The thin steel cup of a small strain wave reducer is bolted to a steering pivot, and its boss needs something firm under the screw heads to spread their grip. The boss is 12.5 mm across, with six 2.2 mm holes on a 9 mm circle; M2 threads lie below it. From the pivot a 2.8 mm tip rises through the boss, ending 1.8 mm above it. The joint must pass 4.8 N m by friction, with 1.3 kN from each screw. Inside the cup there is 19 mm of width, and 7.3 mm of height above the boss for this part and the heads. Four are needed a year, for a greased, closed space.

Six screws at 1.3 kN, with a friction of 0.15 at 4.5 mm radius, hold 5.3 N m, so the grip has to reach the boss evenly. That friction needs dry steel: the faces of boss and pivot must be degreased before they are bolted together, and the cup greased only afterwards. With grease between them, at 0.1, they would hold only 3.5 N m and slip below the 4.8 N m. Each head presses on a ring 3.8 mm outside and 2.4 inside, at 190 MPa. Soft aluminium would sink under that, so I use 2 mm stainless 304.

A flat ring is laser-cut and tumbled to take off the burr. Its 14.5 mm diameter covers the whole boss and stays well inside the cup. The 3 mm bore fits over the pivot's tip and centres the ring, and the tip ends 0.2 mm below its top. Holes of 2.4 mm leave 2.1 mm of metal between neighbours. Ring and screw heads together take 4 mm of the height.

CAD program (build123d, mm):

```python
"""Steering clamp ring, about the steering axis. z = 0 is the ground; the top of the boss, on which the ring lies, is at z = 249.7."""

import math
from collections import namedtuple
from build123d import *

NZ = (0, 0, -1)
HANGING = (Align.CENTER, Align.CENTER, Align.MAX)
PITCH = {2: 0.4, 2.5: 0.45, 3: 0.5, 4: 0.7, 5: 0.8, 6: 1}  # ISO 261 coarse
CLEARANCE = {2: 2.4, 2.5: 2.9, 3: 3.4, 4: 4.5, 5: 5.5}  # ISO 273 medium
COUNTERBORE = {3: 6, 4: 7.5}
CupSet = namedtuple("CupSet", [
    "d", "width", "pcd",  # circular spline: outer diameter h7, width, bolt circle
    "boss", "bore", "boss_pcd",  # the flexspline's boss: diameter, bore H7, bolt circle
    "screws", "hole",  # on either bolt circle, class 12.9
    "length", "pitch_d",  # over all; of the teeth
    "hub", "hub_out", "shaft", "set_screw"])  # input hub: diameter, how far it stands out, bore H7, two set screws at 90 degrees
STEER_SET = CupSet(30, 4, 25.5, 12.5, 5, 9, 6, 2.2, 22.1, 20.32, 8.3, 3.1, 3, 2)  # size 8
STEER_Z = (259, 271)
STEER_POCKET = 8
STEER_SPLINE_Z = (STEER_Z[0] + STEER_POCKET - STEER_SET.width, STEER_Z[0] + STEER_POCKET)
STEER_CUP_Z = STEER_SPLINE_Z[1] + STEER_SET.hub_out - STEER_SET.length
STEER_CUP_BOSS_T = 1.7
STEER_CLAMP_BORE = 3
CLAMP_T = 2
Bore = namedtuple("Bore", "kind d at along depth through head")


def clear(size, points, along, depth, sunk=0):
    """Clearance holes for a screw size, counterbored if sunk."""
    return [Bore("drill", CLEARANCE[size], p, along, depth, True, (COUNTERBORE[size], sunk) if sunk else None) for p in points]


def circle_of(count, pcd, z, start=0):
    angles = [math.radians(start + 360 * k / count) for k in range(count)]
    return [(pcd / 2 * math.cos(a), pcd / 2 * math.sin(a), z) for a in angles]


def core_depth(hole):
    """How deep a blind hole is drilled."""
    return hole.depth + (3 * PITCH[hole.d] if hole.kind == "tap" else 0)


STEER_CUP_SCREWS = clear(2, circle_of(STEER_SET.screws, STEER_SET.boss_pcd, STEER_CUP_Z + STEER_CUP_BOSS_T + CLAMP_T), NZ, CLAMP_T)


def mouth(hole):
    return Plane(hole.at, z_dir=-Vector(hole.along)).location


def drill(holes):
    for hole in holes:
        with Locations(mouth(hole)):
            Cylinder(hole.d / 2, hole.depth, align=HANGING, mode=Mode.SUBTRACT)
            if hole.head:
                Cylinder(hole.head[0] / 2, hole.head[1], align=HANGING, mode=Mode.SUBTRACT)
            if not hole.through and hole.kind == "ream":
                with Locations((0, 0, -hole.depth)):  # the drill's point
                    Cone(0, hole.d / 2 - 0.1, 0.3 * (hole.d - 0.2), align=HANGING, mode=Mode.SUBTRACT)
            elif not hole.through:
                Cylinder((hole.d - PITCH[hole.d]) / 2, core_depth(hole), align=HANGING, mode=Mode.SUBTRACT)


with BuildPart() as ring:
    with BuildSketch(Plane.XY.offset(STEER_CUP_Z + STEER_CUP_BOSS_T)):
        Circle(STEER_SET.boss / 2 + 1)
        Circle(STEER_CLAMP_BORE / 2, mode=Mode.SUBTRACT)
    extrude(amount=CLAMP_T)
    drill(STEER_CUP_SCREWS)

result = ring.part
```
